The power electronics at a drone's tail sit on a flat deck and need a weatherproof lid that also lets heat out.

Datum: centre plane, drone's centre, deck surface; y aft, z up, mm.
1. Deck corners: (±93, 423), (±185, 395), (±202, 322), (±202, 236).
2. A 3 thick foam gasket, 3.5 wide, follows the edge, turns in round the battery's plug with its outer side at x = ±55.5 and y = 269.5, and should be squeezed to 1.9.
3. Posts with M4 threads stand just inside the edge, their threaded faces at (±119, 411) and (±198, 286), threads facing outward at z = 10.
4. Wiring loops rise to z = 60.
5. The battery's plug and socket stand outside the lid, within x = ±52, y = 241 to 267, and must lift out upward.
6. Two aluminium plates, 45 × 76 × 1, carry heat out through the top.
7. Sun, rain, spray chemicals; hands lean on it.
8. 1,000 a year.

Sunlight decides the material: ASA keeps its colour and toughness outdoors. Injection moulding gives the rounded, sloping shell with an even 2.5 mm wall.

The lid is 74 mm high and clears the wiring by more than 10 mm. Its lower edge lands within the gasket's 3.5 mm width. Four screws go sideways through the skirt, 8 mm above that edge. They hold the lid at the height that squeezes the foam to 1.9 mm, and no screw pierces the seal. But their 4.4 mm holes open into the bay above the foam, and bare screw heads don't keep rain out, so each screw has an M4 sealing washer with a rubber face, 1 mm thick, under its head. The screws are 8 mm long: past the washer and the 2.5 mm wall, 4.5 mm is left for the post's thread. The skirt leans 3°, which also frees it from the mould.

A notch 113 mm wide at its foot in the inner edge runs the full height around the battery's plug, with its own wall, so the plug lifts straight out while the bay stays closed. Two windows in the top have a 0.8 mm recess for the bonded heat plates, which cover them with a 6 mm border.

The part in CadQuery (millimetres):

```python
"""Tail cover, drawn turned half round: aft is toward -y here, and the deck's surface lies at z = 650."""

from math import cos, hypot, radians, sin, tan
import cadquery as cq

TRAY_TOP = 650
TRAY_BACK = -235
ARM_Z, NOSE_Y, NOSE_X, SIDE_FACET, FACET_HALF = 613, -428, 80, (194, -358), 39
SWEEP = 12.5
SIDE_RISE = 0.6
END_RISE = 7.5
TRAY_DRAFT = [1.5, SIDE_RISE, 1.2, 1.2, 1.2, SIDE_RISE, 1.5, END_RISE]
PLATE_X, PLATE_SIZE, PLATE_Y, COVER_TOP = 78, (45, 76), -324, 726
COVER_WALL = 2.5
COVER_ROUND = 7
COVER_Z = 651.9
SKIRT_DRAFT = 3


def slope(angle):
    return tan(radians(angle))


def polar(radius, angle):
    return radius * cos(radians(angle)), radius * sin(radians(angle))


def both_sides(half):
    """An anticlockwise outline from its +x half."""
    return half + [(-x, y) for x, y in reversed(half)]


def inset(points, by):
    """An anticlockwise outline with each side moved inward; by is one size, or one for each side."""
    by = by if isinstance(by, list) else [by] * len(points)
    lines = []
    for (x0, y0), (x1, y1), step in zip(points, points[1:] + points[:1], by):
        long = hypot(x1 - x0, y1 - y0)
        a, b = (y1 - y0) / long, (x0 - x1) / long
        lines.append((a, b, a * x0 + b * y0 - step))
    return [((c * e - b * f) / (a * e - b * d), (a * f - c * d) / (a * e - b * d)) for (a, b, c), (d, e, f) in zip(lines[-1:] + lines, lines)]


def facet(view, start, end):
    """A plane seen edge-on in the view "xy", "xz" or "yz"; the material lies to the left from start to end."""
    spread = lambda u, v: tuple({view[0]: u, view[1]: v}.get(axis, 0) for axis in "xyz")
    return spread(*start), spread(end[1] - start[1], start[0] - end[0])


def mirrored(facets):
    return facets + [((-p[0], p[1], p[2]), (-n[0], n[1], n[2])) for p, n in facets if n[0]]


def faceted(facets, radius, wall=0.0):
    """The body inside these (point, normal) planes with all edges rounded, less wall all round."""
    body = cq.Workplane(origin=(0, 0, 450)).box(1200, 1200, 1500)
    for point, normal in facets:
        beyond = cq.Workplane(cq.Plane(point, normal=normal)).workplane(offset=-radius).rect(4000, 4000).extrude(4000)
        body = body.cut(beyond)
    skins = body.solids().shell(radius - wall, kind="arc").shells().vals()
    return cq.Workplane(obj=cq.Solid.makeSolid(max(skins, key=lambda skin: skin.Area())))


UP, DOWN = (0, 0, 1), (0, 0, -1)


def tray_plan(z):
    x, y = SIDE_FACET
    u, v = polar(FACET_HALF, 90 - SWEEP)
    plan = both_sides([(NOSE_X, NOSE_Y), (x - u, y - v), (x + u, y + v), (x + u, TRAY_BACK)])
    return inset(plan, [(z - ARM_Z) * slope(a) for a in TRAY_DRAFT])


def cover_plan():
    return inset(tray_plan(TRAY_TOP), 1)


def cover_screws():
    """On the outside of a cover's skirt, Z outward."""
    plan, high, seats = cover_plan(), 8, []
    for edge, share in ((0, 0.3), (2, 0.42), (4, 0.58), (6, 0.7)):
        a, b = cq.Vector(*plan[edge]), cq.Vector(*plan[edge + 1])
        out = cq.Vector(b.y - a.y, a.x - b.x, 0).normalized()
        at = a + (b - a) * share - out * (high * slope(SKIRT_DRAFT)) + cq.Vector(0, 0, COVER_Z + high)
        seats.append(cq.Plane(at, xDir=b - a, normal=out + cq.Vector(0, 0, slope(SKIRT_DRAFT))))
    return seats


def notch(wall):
    """The opening in the cover's back edge, widening upward."""
    z0, z1 = COVER_Z - 20, COVER_TOP + 5
    width, length, grow = 112 + 2 * wall, 70 + 2 * wall, 2 * (z1 - z0) * slope(1.5)
    low = cq.Sketch().rect(width, length).vertices().fillet(6 + wall)
    high = cq.Sketch().rect(width + grow, length + grow).vertices().fillet(6 + wall)
    return (
        cq.Workplane(origin=(0, -235, z0))
        .placeSketch(low, high.moved(cq.Location(cq.Vector(0, 0, z1 - z0))))
        .loft(ruled=True)
    )


def cover_body(wall):
    plan, top = cover_plan(), COVER_TOP
    facets = [((0, 0, top), UP), ((0, 0, COVER_Z - 15), DOWN)]
    for a, b in zip(plan, plan[1:] + plan[:1]):
        out = cq.Vector(b[1] - a[1], a[0] - b[0], 0).normalized()
        facets.append(((*a, COVER_Z), (out.x, out.y, slope(SKIRT_DRAFT))))
    facets += mirrored([facet("xz", (197, 711), (160, top)), facet("yz", (-372, top), (-421, 682)), ((184, -392, 692), (0.22, -0.62, 0.72))])
    below = cq.Workplane(origin=(0, 0, COVER_Z - bool(wall))).rect(1200, 1200).extrude(-100)
    return faceted(facets, COVER_ROUND, wall).cut(notch(wall)).cut(below)


def cover_moulding():
    cover = cover_body(0).cut(cover_body(COVER_WALL))
    for grow, depth in ((0.6, 2), (-12, -3)):
        plates = (
            cq.Workplane(origin=(0, PLATE_Y, COVER_TOP - 0.8))
            .pushPoints([(PLATE_X, 0), (-PLATE_X, 0)])
            .rect(PLATE_SIZE[0] + grow, PLATE_SIZE[1] + grow)
            .extrude(depth)
            .edges("|Z")
            .fillet(3)
        )
        cover = cover.cut(plates)
    return cover


result = cover_moulding()

# Clearance for M4; a sealing washer under each screw's head shuts its hole.
for seat in cover_screws():
    result = result.cut(cq.Workplane(seat).workplane(offset=0.1).circle(4.4 / 2).extrude(-5))
```
